Two of these carry the front bumper plate of a 150 kg outdoor robot, so 120 are needed a year. Take the hull frame's front face and the plate's underside as datums. The frame offers two M8 threads, 36 and 54 mm below the plate's underside, and its face ends 64 mm below. The plate has 6.6 mm holes for M6 screws, 73 and 97 mm ahead of the face. A round hull cover stands in between: at the strut it reaches down to 11 mm below the plate's underside, and its screw heads stand 18 mm out from the face. A foot on the bumper's corner loads one strut with 1.9 kN downward, acting 150 mm ahead of the face, and a collision at the plate's outer corner pushes one strut back with 4.2 kN.

All the load lies in one upright plane, so a profile laser-cut from 20 mm 6061-T6 plate does the job, with holes drilled from two edges. A welded bracket would need a jig and straightening.

The heel is 36 mm long and bears on the frame almost down to its lower edge. That gives the upper M8 a 25 mm lever and keeps it near 10.6 kN under the foot. A notch 20 mm deep and 23 mm high clears the cover and leaves 2 mm to its screw heads.

Ahead of the heel the arm is 26 mm high, tapering to 22. The weakest section is the neck between the notch and the arm's underside, about 18 mm across. There the foot makes 1.9 kN × 122 mm = 232 N m, about 220 MPa against a yield of 275; the collision gives 125. The M6 threads are 14 mm deep, over twice their diameter, because they are cut in aluminium.

The model, in build123d:

```python
"""Bumper strut. From the frame's face; z = 0 is the underside of the bumper plate."""

from build123d import *

AXLE_X = 317
PITCH = {3: 0.5, 4: 0.7, 5: 0.8, 6: 1, 8: 1.25, 12: 1.5, 16: 1.5, 30: 1.5}
CLEAR = {3: 3.4, 4: 4.5, 5: 5.5, 6: 6.6, 8: 9}
FRAME_T = 20
FRAME_GAP = 36
FRAME_FOOT = 243
HULL_END = AXLE_X + FRAME_GAP / 2
COVER_X = HULL_END + FRAME_T
BUMPER_Z = 307
STRUT_T = 20
STRUT_BOLTS, STRUT_FIX, STRUT_HEEL = (-428, -452), (253, 271), 36
UP, DOWN, REAR, FRONT, RIGHT, LEFT = (Vector(v) for v in [(0, 0, 1), (0, 0, -1), (1, 0, 0), (-1, 0, 0), (0, 1, 0), (0, -1, 0)])
ABOVE, BELOW = (Align.CENTER, Align.CENTER, Align.MIN), (Align.CENTER, Align.CENTER, Align.MAX)


def facing(spots, way):
    """A place at each spot, with z along way."""
    return [Plane(spot, z_dir=way).location for spot in spots]


def outline(corners, radius=0, plane=Plane.XY):
    """A sketch through corners, which radius rounds."""
    area = sum(a[0] * b[1] - a[1] * b[0] for a, b in zip(corners, [*corners[1:], corners[0]]))
    with BuildSketch(plane) as sketch:
        Polygon(*(corners if area > 0 else corners[::-1]), align=None)
        if radius:
            fillet(sketch.vertices(), radius)
    return sketch.sketch


def hole(spots, way, d, depth):
    with Locations(*facing(spots, way)):
        Cylinder(d / 2, depth, align=BELOW, mode=Mode.SUBTRACT)


def drilled(spots, way, d, depth):
    """Blind holes that end in the drill's point."""
    hole(spots, way, d, depth)
    with Locations(*facing([Vector(s) - way * depth for s in spots], -way)):
        Cone(d / 2, 0, 0.3 * d, align=ABOVE, mode=Mode.SUBTRACT)


def tapped(spots, way, m, depth):
    hole(spots, way, m, depth)
    drilled(spots, way, m - PITCH[m], depth + 2 * PITCH[m])


low, reach = FRAME_FOOT - BUMPER_Z, STRUT_BOLTS[-1] + COVER_X - 12
side = [(0, low), (0, -23), (-20, -23), (-20, 0), (reach, 0), (reach, -22), (-STRUT_HEEL, -26), (-STRUT_HEEL, low)]
with BuildPart() as strut:
    extrude(outline(side, 3, Plane.XZ), STRUT_T / 2, both=True)
    hole([(0, 0, z - BUMPER_Z) for z in STRUT_FIX], REAR, CLEAR[8], STRUT_HEEL)
    tapped([(x + COVER_X, 0, 0) for x in STRUT_BOLTS], UP, 6, 14)

result = strut.part
```
